At the front of a robot the contact bumper steps up over a charging block. Design what holds that raised length. x is from the middle, z from the floor, distances ahead from the end plate's face.

- Bumper: stuck-on rubber edge, 261 long, 17 high, z 42.5 to 59.5, its back 63.7 ahead. Its lead leaves at x 118, z 48.
- End plate: M4 threads at x ±85, z 74.
- Charging block below, top at z 54. Two cables rise from it at x ±58, 22 ahead, through grommets for a 14 mm hole.
- Casters swing in a 67 mm radius about x ±167, 25 behind the face.
- A laden bump: 4.5 kN, straight back.
- 400 a year.

The bumper's back and the end plate are parallel faces 64 mm apart, with a block to bridge between them. A Z of bent sheet does it: an upright on the end plate, a shelf over the block, and a flange 17 mm high down behind the rubber. The shelf's underside is at z 56.5, so the block keeps 2.5 mm.

3.04 mm S235 stands the bump, but only with six screws. The push acts 11.5 mm below where the upright bears on the plate: 52 N m. M4 screws, 11.5 mm above that line, hold the upright back, and each bends a strip about 30 mm wide. The end plate's two threads alone would leave about 560 MPa, over the steel's 235. Six strips, 180 mm in all, bring it down to about 190 MPa. So the upright has four more holes, at x ±17 and ±51, z 74, and the end plate's designer is asked for four more M4 threads to match.

At the back it is 200 mm wide and spreads to 261 toward the flange, which passes the casters' circle by more than 4 mm. The laser cuts two 14 mm grommet holes, a 4 mm hole for the lead and six 4.5 mm screw holes before bending.

CAD program (OpenSCAD, mm):

```openscad
// Nose bracket. y = 0 is the robot's middle and ahead is -y; the end plate's face lies at y = -339.76.

$fn = 96;
eps = 0.01;

SIDES = [1, -1];
SHEET = 3.04;
STOUT = 4.76;
SHEET_R = 3;
CLEAR_4 = 4.5;
CORNER_Y = 343.5;
BODY_R = 60;
BUMPER = 17;
BODY_Y = CORNER_Y + BODY_R;
BUMPER_Z = 16;
BUMPER_STEP = 26.5;
NOTCH_X = 131;
NOSE_TOP = BUMPER_Z + BUMPER_STEP + BUMPER;
CONTACT_X = 58;
WALL_Y = 335;
EDGE_LEAD = [118, 48];
NOSE_UPRIGHT_X = 100;
NOSE_SCREWS = [[-85, 74], [-51, 74], [-17, 74], [17, 74], [51, 74], [85, 74]];  // two alone would let a bump bend the upright
CONTACT_SCREW_Y = -362;
GROMMET_HOLE = 14;
END_FACE = WALL_Y + STOUT;

TERMINALS = [for (s = SIDES) [s * CONTACT_X, CONTACT_SCREW_Y]];

top = NOSE_TOP;

module bore(d, z0, z1, points) {
    for (p = points)
        translate([p[0], p[1], z0 - eps])
            cylinder(d = d, h = z1 - z0 + 2 * eps);
}

// Holes along y, reaching depth to each side of the face at y.
module cross_holes(places, y, d, depth) {
    for (p = places)
        translate([p[0], y, p[1]])
            rotate([90, 0, 0])
                cylinder(d = d, h = 2 * depth, center = true);
}

function arc(centre, r, from, to, steps = 24) =
    [for (i = [0 : steps])
        let (a = from + (to - from) * i / steps)
        centre + r * [cos(a), sin(a)]];

// The section of the bent strip: upright, shelf and front lip, as [y, z].
module section() {
    outer_r = SHEET_R + SHEET;
    back_bend = [-END_FACE - outer_r, top + SHEET_R];
    front_bend = [-BODY_Y + outer_r, top - outer_r];
    polygon(concat(
        [[-END_FACE - SHEET, top + 22]],
        arc(back_bend, SHEET_R, 0, -90),
        arc(front_bend, outer_r, 90, 180),
        [[-BODY_Y, top - BUMPER], [-BODY_Y + SHEET, top - BUMPER]],
        arc(front_bend, SHEET_R, 180, 90),
        arc(back_bend, outer_r, -90, 0),
        [[-END_FACE, top + 22]]
    ));
}

// narrower at the back, where the casters swivel
module plan() {
    half = [
        [NOSE_UPRIGHT_X, -END_FACE + eps],
        [NOSE_UPRIGHT_X, -END_FACE - 12],
        [NOTCH_X - 0.5, 16 - BODY_Y],
        [NOTCH_X - 0.5, -BODY_Y - eps]
    ];
    polygon(concat(half, [for (i = [3 : -1 : 0]) [-half[i][0], half[i][1]]]));
}

difference() {
    intersection() {
        rotate([90, 0, 90])
            linear_extrude(2 * NOTCH_X, center = true)
                section();
        linear_extrude(top + 22 + eps)
            plan();
    }
    cross_holes(NOSE_SCREWS, -END_FACE, CLEAR_4, 4);
    bore(GROMMET_HOLE, top - SHEET, top, TERMINALS);
    cross_holes([EDGE_LEAD], -BODY_Y, 4, 4);
}
```
